Electrical box under the top plate of a robot gripper. The plate serves as its cover and has a hatch for wiring. Origin: middle of the box area, at the plate's underside; x across, y to the rear.

- The plate ends at y = -70. Frame horns start at y = 73.
- Four tabs hang from the plate, outer faces at x = ±89.5, with M4 threads at y = -37 and 54, 26 mm down. On both sides of each tab a slot 4 mm wide goes through the plate, from x = ±79.5 out to its edge.
- Contents: a bus node 56 x 64 x 34 mm on a top-hat rail 164 mm long and 7.5 mm high, with screws at x = ±72, y = 2; a 70 x 84 mm board centred on (42, 2), holes 62 x 76 mm apart, on 16 mm standoffs.
- Three leads leave at -x, at y = -10, 9 and 28. One cable enters from the rear at x = 45. All use M12 glands 15 mm below the plate.
- Keep it light: the robot carries it. Cardboard dust. 12 a year.

The box carries little more than its own contents, so 2 mm aluminium 5052 is enough, and this alloy bends well. One laser-cut blank is folded up on four sides, and the corners are welded to keep dust out. Welds alone would still let it in from above: the plate's eight slots beside the tabs open into the box, each up to 4 mm wide and about 10 mm long. They, and the gap between each tab's bend and the side wall, are filled with silicone sealant once the box is screwed on. It is a neutral-curing one, since the acid that other silicones give off corrodes contacts. Wiring through the hatch leaves the sealant alone; if the box has to come off, it is cut, and renewed afterwards.

Outside it measures 184 x 140 mm. That gives 180 mm between the side walls, 0.5 mm more than the tabs on each side, so the box slips over them in spite of bending tolerances. The rear wall stays 3 mm ahead of the horns.

Rail and node stand 41.5 mm high; with the floor that makes 43.5 mm. A depth of 51 mm leaves 7.5 mm above them for wires. The side holes are 4.5 mm for the M4 screws, and the gland holes 12.3 mm. Four 4.2 mm holes in the floor take pressed-in standoffs, so no loose nuts are needed under the board.

CAD program (FreeCAD, mm):

```python
"""Top box. z = 0 is the underside of its floor; the plate lies on its rim at z = 51.
Once it is screwed on, the slots and gaps at the plate's tabs are filled with neutral-curing silicone.

The places in y and z below count from the gripper's origin, 178 behind and 377 below the brief's.
"""

import FreeCAD as App
import Part
from FreeCAD import Vector

CLEAR = {3: 3.4, 4: 4.5, 5: 5.5, 6: 6.6, 8: 9, 10: 11}
TOP_Z = 377
BOX_HALF, BOX_FRONT, BOX_REAR, BOX_HIGH, BOX_T = 92, -248, -108, 51, 2
BOX_SCREWS = (-215, -124)
BOX_SCREW_Z = 351
DIN_Y = -176
DIN_SCREW_X = 72
BOARD_SIZE = (70, 84)
BOARD_AT = (42, -176)
BOARD_HOLE = 4
GLANDS = (-188, -169, -150)
GLAND_Z = 362
BUS_GLAND_X = 45

BOX_Y = (BOX_FRONT + BOX_REAR) / 2
BOARD_SCREWS = [(a * (BOARD_SIZE[0] / 2 - BOARD_HOLE), b * (BOARD_SIZE[1] / 2 - BOARD_HOLE)) for a in (-1, 1) for b in (-1, 1)]
UP = Vector(0, 0, 1)
RIGHT = Vector(1, 0, 0)
LEFT = Vector(-1, 0, 0)
BACK = Vector(0, 1, 0)


def block(half_x, half_y, low, high, radius=0):
    """A block centred in x and y, from z = low to high; its lower edges along y are rounded."""
    box = Part.makeBox(2 * half_x, 2 * half_y, high - low, Vector(-half_x, -half_y, low))
    if not radius:
        return box
    edges = [e for e in box.Edges
             if abs(e.CenterOfMass.z - low) < 1e-6 and abs(abs(e.CenterOfMass.x) - half_x) < 1e-6]
    return box.makeFillet(radius, edges)


def folded(half_x, half_y, high, thick):
    """A sheet folded up on two sides, at x; the inside radius is one thickness."""
    outside = block(half_x, half_y, 0, high, 2 * thick)
    return outside.cut(block(half_x - thick, half_y, thick, high, thick))


def tray(half_x, half_y, high_x, high_y, thick):
    """A sheet folded up on four sides from z = 0. The walls at x lap the others. The corners are welded up; the beads are left out"""
    mid, bend, relief, gap = thick / 2, 2 * thick, 3 * thick, 0.3
    along_x = folded(half_x, half_y - bend, high_x, thick)
    along_y = folded(half_y, half_x - bend, high_y, thick).rotated(Vector(0, 0, 0), UP, 90)
    walls = []
    for x in (half_x - mid, mid - half_x):
        walls.append(block(mid, half_y, relief, min(high_x, high_y)).translated(Vector(x, 0, 0)))
    for y in (half_y - mid, mid - half_y):
        walls.append(block(half_x - thick - gap, mid, relief, high_y).translated(Vector(0, y, 0)))
    return along_x.multiFuse([along_y] + walls).removeSplitter()


def drill(piece, points, d, deep, up=UP):
    """Holes in the piece, from points on a face that looks along up."""
    for p in points:
        piece = piece.cut(Part.makeCylinder(d / 2, deep, Vector(*p), up * -1))
    return piece


middle, floor = BOX_Y, TOP_Z - BOX_HIGH
part = tray(BOX_HALF, (BOX_REAR - BOX_FRONT) / 2, BOX_HIGH, BOX_HIGH, BOX_T)
part = drill(part, [(BOX_HALF, y - middle, BOX_SCREW_Z - floor) for y in BOX_SCREWS], CLEAR[4], 2 * BOX_HALF, RIGHT)
part = drill(part, [(-BOX_HALF, y - middle, GLAND_Z - floor) for y in GLANDS], 12.3, BOX_T, LEFT)
part = drill(part, [(BUS_GLAND_X, BOX_REAR - middle, GLAND_Z - floor)], 12.3, BOX_T, BACK)
part = drill(part, [(side * DIN_SCREW_X, DIN_Y - middle, BOX_T) for side in (1, -1)], CLEAR[5], BOX_T)
part = drill(part, [(BOARD_AT[0] + x, BOARD_AT[1] + y - middle, BOX_T) for x, y in BOARD_SCREWS], 4.2, BOX_T)

result = part
Part.show(result)
```
